On a forklift's lift crosshead, a fixed 40 mm shaft carries two chain sheaves on ball bearings. Outboard of each sheave comes another part: a plastic cable pulley on one side, a retaining disc on the other. Something must keep them apart.

Requirements:
- The gap from the sheave's end face, with which the bearing is flush, to the next part is 6 mm.
- About 0.5 mm of play must remain, so that nothing is clamped.
- It may touch only the bearing's inner ring, which is about 49 mm across at its face; everything outside that turns.
- Side forces stay under 200 N.
- It slips on by hand when bearings are changed.
- Yearly need: 400.

A plain ring does this. Its length is the 6 mm gap less the play, so 5.5 mm. The bore is 41 mm, half a millimetre clear of the shaft all round, and slides on without a fit to hold. The outside is 49 mm, about as wide as the bearing's inner ring and well short of the outer one. Hanging off centre by its own clearance, the spacer can reach about half a millimetre over the seal, so whether it rubs there is to be tested.

Its end faces have 565 mm2, and 200 N on them is nothing, so mild steel S235 will do. It is turned, parted off to length and blackened against rust.

CAD program (FreeCAD, mm):

```python
"""Pulley spacer."""

import FreeCAD as App
import Part
from FreeCAD import Vector

SHEAVE_X = 72
SHEAVE_W = 44
PULLEY_X = 122

bore_d = 41
outer_d = 49
length = PULLEY_X - SHEAVE_X - SHEAVE_W - 0.5

outer = Part.makeCylinder(outer_d / 2, length)
bore = Part.makeCylinder(bore_d / 2, length)

result = outer.cut(bore)
Part.show(result)
```
